The barrel is the pressure tube of a small air cylinder and joins its two end caps. 5,000 a year. All positions are from the bore axis.

- Bore 12 mm. The piston group is 8.4 mm long and travels 20 mm between two pads; each pad's face lies 2.3 mm inside its end of the barrel. The piston seal is 12.3 mm across when free.
- Each cap enters with a spigot 11.95 mm across and 1.3 mm long, and seals on the end face with an O-ring between 12.9 and 15.9 mm diameter.
- Four M7 x 1 screws on an 18 mm square enter 7.5 mm at each end. At two diagonal corners 4 mm rods slide in from the front, through the screws.
- Size 8 sensor slots on three sides: mouth 5.6, inside 6.8, floor 9.7 mm from the axis.
- On the fourth side each cap has a rib for its air port, 9 mm wide on top, 11 mm at the foot and 1 mm high; the barrel carries it on.
- Proof pressure 15 bar; end blows up to 470 N on a cap.
- Outside within 35 mm square. Indoor air, at times damp.

Three slots run the full length, so I extrude the section in 6063 and saw it. A sawn face is too rough for the O-rings, and an extruded bore too rough for the piston seal and too inexact for the spigots. So both ends are faced to Ra 1.6, and the bore is machined and honed to 12 H9 and Ra 0.4, measured after anodising. The length follows from the travel: 20 + 8.4 + 2 × 2.3 = 33 mm.

The outside is 29 mm square, and 30 mm across the port rib. Its 5.5 mm corner radii are centred on the screws and leave 2 mm of metal round each M7 thread. Behind the chamfered mouths, the thinnest wall round the bore is 3.2 mm, toward those threads, so 15 bar gives 1.5 × 6 / 3.2 = 2.8 MPa. A 470 N blow is 118 N per screw. Stiffness and strength are ample; the slots and screws set the size.

The 6 mm core holes run right through, which lets the guide rods pass. They are tapped 9.5 mm deep from both ends, 2 mm more than the screws reach. Both mouths of the bore open to 12.6 mm in a 30 degree ramp, wider than the free seal, so its lips fold in without being cut. Anodising protects the bore and the outside.

CAD program (CadQuery, mm):

```python
"""Barrel."""

from math import radians, tan
import cadquery as cq

BORE = 12
STROKE = 20
BARREL_W = 29
CORNER = 9  # collar screws on an 18 mm square, the centres of the rounded corners
RIB_W, RIB_H = 9, 1
SLOT_SIDES = (90, 180, 270)
SLOT_FLOOR, SLOT_LIP = 9.7, 13.4  # T-slot for size 8 sensors, from the axis
SLOT_W, SLOT_MOUTH = 6.8, 5.6
PROFILE_R = 0.3
EDGE = 0.3
SEAL_RAMP = 30
CORNERS = [(CORNER, CORNER), (-CORNER, CORNER), (-CORNER, -CORNER), (CORNER, -CORNER)]
GUIDE_RING_L = 1.7
MAGNET_T = 1.5
MAGNET_PLAY = 0.2
HUB_L = GUIDE_RING_L + MAGNET_PLAY + MAGNET_T
REAR_FLANGE_T, FRONT_FLANGE_T = 0.7, 1
SEAL_GROOVE_W = 2.2
SEAL_GROOVE_AT = HUB_L + REAR_FLANGE_T
PISTON_T = SEAL_GROOVE_AT + SEAL_GROOVE_W + FRONT_FLANGE_T
DISC_T = 1.1
BUFFER_PROUD = 1
SPIGOT_L = 1.3
BARREL_L = STROKE + 2 * (SPIGOT_L + BUFFER_PROUD) + PISTON_T + DISC_T
BARREL_CHAMFER = 0.2
BARREL_TAP_L, BORE_MOUTH = 9.5, 12.6
COLLAR_D = 7
COLLAR_PITCH = 1
COLLAR_CORE = COLLAR_D - COLLAR_PITCH


def ramp_length(small, large, angle=SEAL_RAMP):
    """The length of a cone between two diameters."""
    return (large - small) / 2 / tan(radians(angle))


def profile(width, length):
    """A rounded square with three sensor slots and the port rib."""
    half = width / 2
    shoulder = SLOT_LIP - (SLOT_W - SLOT_MOUTH) / 2
    slot = [(SLOT_FLOOR, SLOT_W / 2), (shoulder, SLOT_W / 2), (SLOT_LIP, SLOT_MOUTH / 2), (half + 1, SLOT_MOUTH / 2)]
    body = cq.Workplane("XY").rect(width, width).extrude(length).edges("|Z").fillet(half - CORNER)
    # the rib starts inside the body
    rib = (
        cq.Workplane("XY")
        .polyline([
            (half - 1, -RIB_W / 2 - RIB_H),
            (half, -RIB_W / 2 - RIB_H),
            (half + RIB_H, -RIB_W / 2),
            (half + RIB_H, RIB_W / 2),
            (half, RIB_W / 2 + RIB_H),
            (half - 1, RIB_W / 2 + RIB_H),
        ])
        .close()
        .extrude(length)
    )
    body = body.union(rib)
    groove = cq.Workplane("XY").polyline([(x, -y) for x, y in slot] + slot[::-1]).close().extrude(length)
    for side in SLOT_SIDES:
        body = body.cut(groove.rotate((0, 0, 0), (0, 0, 1), side))
    return (
        body.edges("|Z")
        .filter(lambda e: min(abs(e.Center().x), abs(e.Center().y)) < CORNER - 1)
        .fillet(PROFILE_R)
    )


barrel = profile(BARREL_W, BARREL_L).faces("|Z").edges().chamfer(BARREL_CHAMFER)

# bore, with a ramp at each end by which the seal enters
ramp = ramp_length(BORE, BORE_MOUTH)
bore = (
    cq.Workplane("XZ")
    .polyline([
        (0, 0),
        (BORE_MOUTH / 2, 0),
        (BORE / 2, ramp),
        (BORE / 2, BARREL_L - ramp),
        (BORE_MOUTH / 2, BARREL_L),
        (0, BARREL_L),
    ])
    .close()
    .revolve(360, (0, 0), (0, 1))
)
barrel = barrel.cut(bore)

barrel = barrel.cut(cq.Workplane("XY").pushPoints(CORNERS).circle(COLLAR_CORE / 2).extrude(BARREL_L))
for end in (">Z", "<Z"):
    barrel = (
        barrel.faces(end)
        .workplane(origin=(0, 0, 0))
        .pushPoints(CORNERS)
        .cskHole(COLLAR_D, COLLAR_D + 2 * EDGE, 90, depth=BARREL_TAP_L)
    )

result = barrel
```
